The tray closes a toy quadcopter's battery tunnel from below; 200,000 are made a year. Datum: rotors' centre on the floor, y rearward, mm.
- Tunnel's rim at z 18.3, outside x ±10.85, from y −25 to 40.5. Its front wall is open above the rim from x −3.15 to 4.35.
- 1.4 x 5 screws from below at (±6.8, −22.2) and (±12.4, 19), into 3 mm bosses ending at z 17.7.
- Battery slides in from the rear: x ±9.65, underside 14.5, must stop at y −19.4, tail at 47.
- Its latch: barbs within x ±6.5, rear faces at y 42, down to z 13.6; thumb pad x ±3.3, y 38.9 to 44.5, down to 12.2. The latch lifts to let go.
- Plug, 7 x 3.6, centred at x 0.6, z 18.3, front end at y −24.05: back it against the battery's push. Its 5 x 2.2 neck passes the stop.
- A 2 mm driver must reach (±7.6, −17.7) and (±7.6, 36.2) from below.

The tray is the tunnel's floor, stop and catch in one, so moulding pays: all of it comes from one mould. PP at 0.8 mm is light and gives in a hard landing.

It is a trough from y −25 to 44.6, open at the rear, with its underside at z 13.5 and the lower edges bevelled by 1.7 mm. A cross wall at y −19.4 stops the battery and has a notch for the plug's neck. A tongue on the front wall rises to z 20.1 behind the plug and takes the push.

The latch's window is 13.6 mm wide and ends at y 42.3, which gives the barbs 0.3 mm of play. From there a slot 7.4 mm wide runs out to the rear for the thumb pad.

Sockets 0.6 mm deep fit over the frame's bosses and locate the tray before the screws go in. Four 2.2 mm holes let the driver through.

The model, in build123d:

```python
"""Belly tray."""

import math
from build123d import *

PP_WALL = 0.8
ABS_WALL = 1
DRAFT, RIB_DRAFT = 1, 0.6
PLAY = 0.1
LEAD_IN = 0.3
CLEAR_D = 1.7
BOSS_D = 3
WELL_D = 3.1
WELL_BOSS_D = 4.7
SEAT = 0.9  # plastic under a head
BODY_SCREWS = [(side * 7.6, y) for y in (-17.7, 36.2) for side in (1, -1)]
Z_BELLY, Z_BELLY_SEAM, BELLY_BEVEL = 13.5, 18.3, 1.7
TRAY_HALF = 10.7
Y_BELLY = -25
Y_TRAY_END = 44.6
Y_STOP = -19.4
DRIVER_HOLE_D = 2.2  # a PH00 blade reaches the shell's screws once the battery is out
TRAY_SCREWS = [(6.8, -22.2), (-6.8, -22.2), (12.4, 19), (-12.4, 19)]
SPIGOT = 0.6
TRAY_INNER_BEVEL = 1.2
Z_PLUG_BACK = 20.1
PACK_WALL = 1.2
Y_PACK_END = 47
LATCH_W = 13
Y_LATCH_CATCH = 42
Y_LATCH_TIP = 44.5
LATCH_PLAY = 0.3
PAD_W = 6.6
PAD_RIBS = 3
PAD_PITCH = 2.2
PAD_GAP = 0.4
Y_PAD = Y_LATCH_TIP - (PAD_RIBS - 1) * PAD_PITCH - PACK_WALL
POWER_BODY, POWER_NECK = (7, 3.6), (5, 2.2)  # two-pole battery connector
X_CONNECTOR, PLUG_FLOAT = 0.6, 0.25  # off centre by a quarter pitch, so that a pack upside down cannot mate
BASE = (Align.CENTER, Align.CENTER, Align.MIN)
FAR = 60  # cutters reach this far


def tan(degrees):
    return math.tan(math.radians(degrees))


def post(d, z0, z1, draft=DRAFT):
    """A drafted boss or pin from its root at z0 to its free end at z1, where it is d across."""
    root = d / 2 + abs(z1 - z0) * tan(draft)
    with BuildPart() as boss:
        with BuildSketch(Plane.XZ):
            Polygon((0, z0), (root, z0), (d / 2, z1), (0, z1), align=None)
        revolve(axis=Axis.Z)
    return boss.part


def bore(d, mouth, end, draft=0, lead=0.2):
    """A cored hole from z = mouth to z = end, d across at half its depth, with a lead-in."""
    inward, slope = math.copysign(lead, end - mouth), abs(end - mouth) / 2 * tan(draft)
    with BuildPart() as hole:
        with BuildSketch(Plane.XZ):
            Polygon((0, mouth), (d / 2 + slope + lead, mouth), (d / 2 + slope, mouth + inward), (d / 2 - slope, end), (0, end), align=None)
        revolve(axis=Axis.Z)
    return hole.part


def block(x0, x1, y0, y1, z0, z1, draft=0):
    """A rib or pocket of that size at z0, which narrows toward z1 by its draft, or widens if that is negative."""
    wide, narrow = (z0, z1) if draft >= 0 else (z1, z0)
    spread = 2 * abs(z1 - z0) * tan(max(-draft, 0))
    with BuildPart() as rib:
        with BuildSketch():
            Rectangle(abs(x1 - x0) + spread, abs(y1 - y0) + spread)
        extrude(amount=abs(z1 - z0), taper=abs(draft))
    return rib.part.moved(Location(((x0 + x1) / 2, (y0 + y1) / 2, wide), (180 * (narrow < wide), 0, 0)))


def plug_well(y0, y1, z0, z1, play=PLUG_FLOAT):
    half = POWER_BODY[0] / 2 + play
    return block(X_CONNECTOR - half, X_CONNECTOR + half, y0, y1, z0, z1, RIB_DRAFT)


def connector_notch(y, play):
    with BuildPart() as notch:
        with Locations((X_CONNECTOR, y, Z_BELLY_SEAM)):
            Box(POWER_NECK[0] + 2 * play, 2 * ABS_WALL, POWER_NECK[1] + 2 * play)
    return notch.part


def trough(half, y0, y1, z, bevel):
    """A drafted tub from the belly's seam to the height z, with its two long edges there bevelled."""
    with BuildPart() as tub:
        add(block(-half, half, y0, y1, Z_BELLY_SEAM, z, RIB_DRAFT))
        chamfer(tub.edges().filter_by(Axis.Y).group_by(Axis.Z)[0 if z < Z_BELLY_SEAM else -1], bevel)
    return tub.part


inner, floor, bevel = TRAY_HALF - PP_WALL, Z_BELLY + PP_WALL, TRAY_INNER_BEVEL
seat = Z_BELLY_SEAM - SPIGOT - SEAT
with BuildPart() as tray:
    add(trough(TRAY_HALF, Y_BELLY, Y_TRAY_END, Z_BELLY, BELLY_BEVEL))
    add(trough(inner, Y_STOP, Y_PACK_END, floor, bevel), mode=Mode.SUBTRACT)
    add(trough(inner, Y_BELLY + PP_WALL, Y_STOP - PP_WALL, floor, bevel), mode=Mode.SUBTRACT)
    add(plug_well(Y_BELLY, Y_BELLY + PP_WALL, Z_BELLY_SEAM, Z_PLUG_BACK, 0))  # backs the plug against the pack's push
    add(connector_notch(Y_STOP - PP_WALL / 2, PLUG_FLOAT), mode=Mode.SUBTRACT)
    with Locations(*TRAY_SCREWS[:2]):
        add(post(WELL_BOSS_D, floor - PLAY, Z_BELLY_SEAM))
        add(post(WELL_D, Z_BELLY, seat), mode=Mode.SUBTRACT)
    with Locations(*TRAY_SCREWS[2:]):
        add(post(WELL_BOSS_D, Z_BELLY_SEAM, seat))
    with Locations(*TRAY_SCREWS):
        add(bore(BOSS_D + 3 * PLAY, Z_BELLY_SEAM, Z_BELLY_SEAM - SPIGOT), mode=Mode.SUBTRACT)
        Cylinder(CLEAR_D / 2, FAR, mode=Mode.SUBTRACT)
    with BuildSketch(Plane.XY.offset(Z_BELLY)):  # a window for the latch's barbs, open to the rear for its thumb pad
        with Locations((0, Y_LATCH_CATCH + LATCH_PLAY)):
            Rectangle(LATCH_W + 2 * LEAD_IN, Y_LATCH_CATCH + LATCH_PLAY + PAD_GAP - Y_PAD, align=(Align.CENTER, Align.MAX))
            Rectangle(PAD_W + 2 * PAD_GAP, Y_PACK_END - Y_LATCH_CATCH, align=(Align.CENTER, Align.MIN))
    extrude(amount=PP_WALL, mode=Mode.SUBTRACT)
    with Locations(*BODY_SCREWS):
        Cylinder(DRIVER_HOLE_D / 2, Z_BELLY_SEAM, align=BASE, mode=Mode.SUBTRACT)

result = tray.part
```
